- Keeps a plastic oil tank on a flat steel tray that swings out with a door.
- The tank is 280 mm long, 312 mm wide and 230 mm high; full, it weighs about 18 kg. Its length and height may vary by a few millimetres from moulding and warm oil.
- Datum: the middle of the tank's base, on the tray. The tray has two 9 mm holes for M8 bolts, 166 mm to either side along the tank's length. The nuts go on top.
- On the tank's top, a filler cap of 64 mm and a filter of 60 mm diameter stand 75 mm either side of the middle, across the width.
- A foam strip 10 mm thick and 40 mm wide goes between tank and holder.
- Jolts lift the tank with up to 350 N. The tray's walls hold it across its width.
- 1,000 a year.

A moulded tank is never quite to size, so the holder must not clamp it hard. A single hoop of 2 mm S235 sheet, 40 mm wide, goes over the middle and bolts down at both feet. It is laser-cut and bent four times on a press brake.

Inside, the hoop is 288 mm long, which leaves 4 mm at each end of the tank. It stands 7 mm above the top, where the 10 mm foam is squeezed by 3 mm. The foam takes up the tank's variation and stops rattling.

At 40 mm wide it passes between filler cap and filter with more than 20 mm free on both sides, so either can be pulled out with the strap in place.

A 350 N jolt puts 175 N on each foot. The bolt is 21 mm from the upright, so the bend sees 175 x 21 / (40 x 2² / 6) = 138 MPa, below the 235 MPa yield. The top is weaker: it spans 288 mm and may keep a small bow after such a jolt, which is to be tested. The feet run 14 mm past the hole centres.

The model, in CadQuery:

```python
"""Tank strap."""

import cadquery as cq

TANK_L = 280
TANK_H = 230
STRAP_HOLE = 166
STRAP_SIDE = 4
STRAP_TOP = 7

t, r = 2, 2  # sheet thickness and inside bend radius
x, z = TANK_L / 2 + STRAP_SIDE + 1, TANK_H + STRAP_TOP + 1
end = STRAP_HOLE + 14
xi, xo = x - t / 2, x + t / 2
zi, zo = z - t / 2, z + t / 2

strap = (
    cq.Workplane("XZ")
    .polyline([
        (-end, 0), (-xi, 0), (-xi, zi), (xi, zi), (xi, 0), (end, 0),
        (end, t), (xo, t), (xo, zo), (-xo, zo), (-xo, t), (-end, t),
    ])
    .close()
    .extrude(20, both=True)
)

# inside, then outside of the bends
strap = (
    strap.edges("|Y")
    .filter(lambda e: abs(e.Center().x) < STRAP_HOLE and t / 2 < e.Center().z < z)
    .fillet(r)
)
strap = (
    strap.edges("|Y")
    .filter(lambda e: abs(e.Center().x) < STRAP_HOLE and not t / 2 < e.Center().z < z)
    .fillet(r + t)
)

holes = (
    cq.Workplane("XY")
    .pushPoints([(-STRAP_HOLE, 0), (STRAP_HOLE, 0)])
    .circle(9 / 2)
    .extrude(3, both=True)
)

result = strap.cut(holes)
```
